- Beds a plastic spray tank on a drone's frame rails, two pieces in line on each rail, so that it neither rattles nor chafes.
- Below: the rail's flat top, to which the pads are glued. Above: the tank's shoulder. Both are flat over a common strip that is 14.5 mm wide at the tank's parting line and narrows to 12 mm at the front end.
- The gap is 15 mm at the tank's parting line and grows by 1° away from it on both sides.
- Four M6 bolts, which run crosswise through the rails into the tank, hold it at this height.
- Along the rail there is room from 130 mm ahead of that line to 110 mm behind it.
- Full tank: 32 kg on all four, doubled in a hard landing.
- Crop chemicals, sun, 0 to 40 °C.
- 2,000 a year.

EPDM stands sun and water-based sprays, and a plain strip needs no mould: it is extruded, then cut to length.

The strip is 14 mm wide, to stay on the flat that rail and shoulder share near the parting line, where the load is, and 16 mm high. The gap runs from 15 mm at the parting line to about 17.2 mm at the far end, so the rubber is squeezed by 1 mm at the line, touches as far as 57 mm from it, and stands 1.2 mm clear at the far end. One height therefore suits all four places, without a wedge.

A strip of 17 mm would touch nearly to the far end, but it is too high. Its squeeze is 1 mm on average, or 6%, which in EPDM of 60 Shore A, at about 4 MPa, makes 0.24 MPa, or 1,500 N on all four pads. The tank would have to be pressed down that hard before its bolts go in. The 16 mm strip takes about 400 N, and a person can lean that onto the tank.

Each pad is 114 mm long, so two in line take 228 mm of the rail. Four pads offer 6,400 mm², but the load gathers at the parting line. The squeeze alone presses the rubber there with 0.25 MPa, and it is 0.3 MPa in a 2 g landing with 628 N. All of this is little for rubber.

The model, in FreeCAD:

```python
"""Tank pad. Rubber strip between rail and shoulder.

The origin is the middle of its foot, on the rail's top, and Y runs along the rail.
The pads' middles lie 70 mm ahead of the tank's parting line and 45 mm behind it.
"""

import FreeCAD as App
import Part
from FreeCAD import Vector

ARM_Z = 538  # mid-height of the rails above the floor
FRAME_GAP = 60
TANK_SHOULDER = 583
PAD = (14, 114)

height = TANK_SHOULDER + 1 - ARM_Z - FRAME_GAP / 2  # squeezed by 1 at the parting line
pad = Part.makeBox(PAD[0], PAD[1], height, Vector(-PAD[0] / 2, -PAD[1] / 2, 0))

result = pad
Part.show(result)
```
